- Links the bend joint of a robot's wrist to its twist joint and houses the gears between them.
- Datum: wrist centre; y along the bend axis, x along the twist axis.
- Right, y = -99: output plate, twelve M6 on 176 mm. A 160 mm reducer case turns inside.
- Left, y = 57: 40 mm bearing cartridges at x = 0 and 90 (four M4 on 48 mm each), a 14 mm idler pin at x = 45 (four M4 on 25 mm). Gears are 48 mm across; shaft tips reach y = 83.
- Front, x = 138: twist reducer, 100 mm spigot, twelve M5 on 118 mm.
- The forearm's end swings ±125 degrees inside: radius 81 mm up to y = -35, then 58 mm up to y = 47.
- Grease goes in and out.
- Peaks: bend 700 N m, twist 375 N m. It hangs 1.9 m from the shoulder.
- 800 a year.

Each kilogram here costs the shoulder 9.81 × 1.9 = 19 N m, so the body is A356 aluminium. It is sand cast in a core package, because it is hollow in three directions, and machined from five sides: right, left, front, underside, and the back for the two M4 holes of a zero mark.

It is a fork. The right side is a ring, 192 mm outside and 163 inside, which leaves 1.5 mm round the reducer. The bend peak puts 700 / 0.088 / 12 = 0.66 kN on each ring screw. The left side is a flat gear case with an 8 mm floor at y = 57 and its cover face at y = 84, 1 mm beyond the shaft tips. All three gears go in from that open side.

The two sides meet in a boss 134 mm across, bored 100 mm for the twist reducer. The yoke starts 85 mm from the bend axis, outside the forearm's 81 mm sweep. One M10 x 1 port leads into the gear case and one leaves beside the twist reducer. Small pads carry the zero marks.

The model, in CadQuery:

```python
"""Wrist body."""

import math
import cadquery as cq

DRAFT = 2
PITCH = {4: 0.7, 5: 0.8, 6: 1}


def turned(profile):
    """A profile of (radius, level), turned about Z."""
    return cq.Workplane("XZ").polyline(profile).close().revolve(360, (0, 0, 0), (0, 1, 0)).val()


def seat(d, depth, lead):
    """A bore below its mouth, with a lead-in chamfer."""
    r = d / 2
    return turned([(0, 0), (r + lead, 0), (r, -lead), (r, -depth), (0, -depth)])


def tapped(d, depth):
    """A blind tapped hole below its mouth, with the tap drill's point."""
    core = round(d - PITCH[d] + 0.01, 1) / 2
    drilled_depth = depth + 3 * PITCH[d]
    tip = drilled_depth + core / math.tan(math.radians(59))
    return turned([(0, 0), (d / 2, 0), (d / 2, -depth), (core, -depth), (core, -drilled_depth), (0, -tip)])


def port(depth, above):
    """A plug's through thread, with a spot face that clears the metal above it."""
    return turned([(0, above), (9, above), (9, 0), (5, 0), (5, -depth), (0, -depth)])


def place(tool, spots):
    """The tool at every point of a workplane."""
    return spots.eachpoint(lambda loc: tool.moved(loc), True)


def section(x, y0, y1, z0, z1, n, mid, slope):
    """The outline across X at x: y0 to y1 wide at height mid, z0 to z1 high. n: 2 an ellipse, 6 nearly square. Both halves lean in from mid by slope."""
    y, half, edges = (y0 + y1) / 2, (y1 - y0) / 2, []
    for high in (z1 - mid, z0 - mid):
        lean = slope * abs(high)
        turns = [k * math.pi / 400 for k in range(401)]
        rise = [abs(math.sin(t)) ** (2 / n) if 0 < k < 400 else 0 for k, t in enumerate(turns)]
        fine = [
            cq.Vector(x, y + (half - lean * r) * math.copysign(abs(math.cos(t)) ** (2 / n), math.cos(t)), mid + high * r)
            for t, r in zip(turns, rise)
        ]
        run = [0]
        for a, b in zip(fine, fine[1:]):
            run.append(run[-1] + (b - a).Length)
        points = [fine[0]]
        for k in range(1, 12):
            s = run[-1] * k / 12
            i = max(j for j, length in enumerate(run) if length <= s)
            points.append(fine[i] + (fine[i + 1] - fine[i]) * ((s - run[i]) / (run[i + 1] - run[i])))
        points.append(fine[-1])
        ways = [cq.Vector(0, -lean, way * high).normalized() * (run[-1] / 12) for way in (1, -1)]
        edges.append(cq.Edge.makeSpline(points, tangents=ways, parameters=list(range(13)), scale=False))
    return cq.Wire.assembleEdges(edges)


def even(rows, count):
    """Rows at even steps, on curves that pass through the given ones and never overshoot them."""
    steps = [math.hypot(b[0] - a[0], max(abs(v - u) for u, v in zip(a[1:5], b[1:5]))) for a, b in zip(rows, rows[1:])]
    rates = [[(v - u) / h for u, v in zip(a, b)] for a, b, h in zip(rows, rows[1:], steps)]
    slopes = [rates[0], *([2 * p * q / (p + q) if p * q > 0 else 0 for p, q in zip(a, b)] for a, b in zip(rates, rates[1:])), rates[-1]]
    out = []
    for i in range(count):
        s, k = i * sum(steps) / (count - 1), 0
        while k < len(steps) - 1 and s > steps[k]:
            s, k = s - steps[k], k + 1
        t, h = s / steps[k], steps[k]
        out.append([
            (1 + 2 * t) * (1 - t) ** 2 * a + t * (1 - t) ** 2 * h * p + t * t * (3 - 2 * t) * b + t * t * (t - 1) * h * q
            for a, b, p, q in zip(rows[k], rows[k + 1], slopes[k], slopes[k + 1])
        ])
    return out


def body(rows, count=20):
    """A smooth solid along X through rows (x, y0, y1, z0, z1, n, mid)."""
    return cq.Solid.makeLoft([section(*r, math.tan(math.radians(DRAFT))) for r in even(rows, count)])


W_MODULE = 1.5
T_TEETH = 30
T_STEP = W_MODULE * T_TEETH
STOCK = 3  # cast on every machined face

RING_Y, RING_FRONT, RING_D, CASE_Y, CASE_FLOOR, CASE_TOP = -99, -73, 192, 49, 57, 84
T_SEAT_X, T_SPIGOT, CARTRIDGE_D = 138, 100, 40
CROSS_X = 2 * T_STEP
IDLER_PILOT = 14
SIDE_OUTLINE = [(122, 44), (41, 51), (-39, 43), (-39, -43), (41, -51), (122, -44)]
SIDE_COVER_SCREWS = [(side * z, x) for x, z in ((-31, 35), (41, 42), (109, 37)) for side in (1, -1)]  # z, x
YOKE_ROWS = [(85, -96, 58, 39, 6), (95, -93, 60, 52, 4.5), (108, -76, 62, 60, 2.8), (119, -66, 64, 64, 2.1), (130, -64, 64, 64, 2)]  # along, right face, left face, half height, fullness
ZERO_B_X, ZERO_T_Y = -44, 71
ZERO_SPOTS = [(-8, 0), (8, 0)]

# The cast skin
ring = (
    cq.Workplane("XY")
    .polyline([(0, RING_Y - STOCK), (RING_D / 2, RING_Y - STOCK), (RING_D / 2 - 1, RING_FRONT), (0, RING_FRONT)])
    .close()
    .revolve(360, (0, 0, 0), (0, 1, 0))
    .edges(">Y")
    .fillet(2)
)
ring_lug = (
    cq.Workplane("XZ", origin=(0, RING_FRONT - 0.5, 0))
    .polyline([(99, 45), (52, 79), (52, -79), (99, -45)])
    .close()
    .extrude(RING_FRONT - 0.5 - (RING_Y + 1))
    .edges("|Y")
    .edges(">X")
    .fillet(12)
    .faces(">Y")
    .edges()
    .fillet(2)
)
yoke = body([(x, right, left, -half, half, n, 0) for x, right, left, half, n in YOKE_ROWS], count=10)
twist_flange = cq.Workplane("YZ", origin=(122, 0, 0)).circle(67).extrude(T_SEAT_X + STOCK - 122).edges("<X").fillet(4)
cross_boss = (
    cq.Workplane("XY", origin=(CROSS_X, 0, 0))
    .polyline([(0, -29), (26, -29), (26, 44), (30, 48), (30, 55), (0, 55)])
    .close()
    .revolve(360, (0, 0, 0), (0, 1, 0))
    .edges("<Y")
    .fillet(8)
)
side_case = (
    cq.Workplane("XZ", origin=(0, CASE_TOP + STOCK, 0))
    .polyline(SIDE_OUTLINE)
    .close()
    .extrude(CASE_TOP + STOCK - CASE_Y)
    .edges("|Y")
    .edges(">>X[1]")
    .fillet(60)
    .edges("|Y")
    .edges("<X or >X")
    .fillet(8)
    .faces("<Y")
    .edges()
    .fillet(4)
)
zero_pad_t = cq.Workplane("XZ", origin=(126.5, ZERO_T_Y, 0)).rect(21, 32).extrude(ZERO_T_Y - 56).edges("|Y").fillet(2)
zero_pad_b = cq.Workplane("YZ", origin=(ZERO_B_X, 74.5, 0)).rect(17, 32).extrude(-36 - ZERO_B_X).edges("|X").fillet(2)
top_pad = (
    cq.Workplane("XY", origin=(116, -3, 40))
    .rect(18, 54)
    .extrude(30)
    .edges("|Z")
    .fillet(5)
    .intersect(cq.Workplane("YZ", origin=(100, 0, 0)).circle(65.5).extrude(30))
)
skin = (
    ring.union(ring_lug)
    .union(cq.Workplane(obj=yoke))
    .union(twist_flange)
    .union(cross_boss)
    .union(side_case)
    .union(zero_pad_t)
    .union(zero_pad_b)
    .union(top_pad)
)

# The cast rooms
twist_room = (
    cq.Workplane("YZ", origin=(119, 0, 0))
    .circle(47)
    .extrude(51)
    .edges("<X")
    .fillet(3)
    .union(cq.Workplane("YZ", origin=(CROSS_X, 0, 0)).circle(20.5).extrude(170 - CROSS_X))
)
cross_room = cq.Workplane("XZ", origin=(CROSS_X, 30, 0)).circle(21).extrude(52).edges("<Y").fillet(4)
ring_room = cq.Workplane("XZ", origin=(0, -50, 0)).circle(78.5).extrude(80)
gear_room = (
    cq.Workplane("XZ", origin=(T_STEP - 0.5, 115, 0))
    .rect(139, 50)
    .extrude(115 - CASE_FLOOR - STOCK)
    .edges("|Y")
    .fillet(24)
)
wrist = skin.cut(twist_room.union(cross_room)).cut(ring_room).cut(gear_room)

# Milled flats
gear_pocket = (
    cq.Workplane("XZ", origin=(T_STEP - 0.5, CASE_TOP, 0))
    .rect(147, 58)
    .extrude(CASE_TOP - CASE_FLOOR)
    .edges("|Y")
    .fillet(28)
)
wrist = wrist.cut(cq.Workplane("XZ", origin=(40, CASE_TOP + STOCK, 0)).rect(260, 140).extrude(STOCK)).cut(gear_pocket)

# The ring's face, seat and bolts
ring_face = cq.Workplane("XZ", origin=(0, RING_Y, 0))
ring_depth = RING_FRONT - RING_Y
wrist = (
    wrist.cut(ring_face.circle(113).extrude(STOCK))
    .cut(place(seat(163, ring_depth + 1, 0.5), ring_face))
    .cut(ring_face.polarArray(88, 45, 270, 10).circle(3).extrude(-ring_depth))
    .cut(place(tapped(6, 16), ring_face.polarArray(88, -15, 30, 2)))
    .cut(ring_face.pushPoints([(-88, 0)]).circle(2.5).extrude(-ring_depth))
)

# The gear case's seats and screws
pivot = cq.Workplane("ZX", origin=(0, CASE_FLOOR, 0))
idler = cq.Workplane("ZX", origin=(T_STEP, CASE_FLOOR, 0))
cross = cq.Workplane("ZX", origin=(CROSS_X, CASE_FLOOR, 0))
wrist = (
    wrist.cut(place(seat(CARTRIDGE_D, CASE_FLOOR - CASE_Y + 1, 1), pivot))
    .cut(place(seat(CARTRIDGE_D, CASE_FLOOR - 28, 1), cross))
    .cut(place(seat(IDLER_PILOT, 4, 0.5), idler))
    # the screws' thread lock seals them
    .cut(pivot.polarArray(24, 45, 360, 4).circle(2).extrude(CASE_Y - CASE_FLOOR))
    .cut(idler.polarArray(12.5, 45, 360, 4).circle(2).extrude(CASE_Y - CASE_FLOOR))
    .cut(place(tapped(4, 8), cross.polarArray(24, 45, 360, 4)))
    .cut(place(tapped(5, 11), cq.Workplane("ZX", origin=(0, CASE_TOP, 0)).pushPoints(SIDE_COVER_SCREWS)))
)

# The twist case's face, spigot and bolts
twist_face = cq.Workplane("YZ", origin=(T_SEAT_X, 0, 0))
wrist = (
    wrist.cut(twist_face.circle(73).extrude(STOCK))
    .cut(place(seat(T_SPIGOT, T_SEAT_X - 116, 1), twist_face))
    .cut(place(tapped(5, 10.5), twist_face.polarArray(59, 15, 360, 12)))
)

# Ports: into the spur gears, out by the twist reducer
wrist = wrist.cut(place(port(17, 5), cq.Workplane("YX", origin=(10, 69, -46)))).cut(
    place(port(33, 13), cq.Workplane("YX", origin=(106, 0, -52)))
)

# Screws of the zero marks' pointers
wrist = wrist.cut(place(tapped(4, 7.5), cq.Workplane("ZY", origin=(ZERO_B_X, 75, 0)).pushPoints(ZERO_SPOTS))).cut(
    place(tapped(4, 7.5), cq.Workplane("ZX", origin=(130, ZERO_T_Y, 0)).pushPoints(ZERO_SPOTS))
)

result = wrist
```
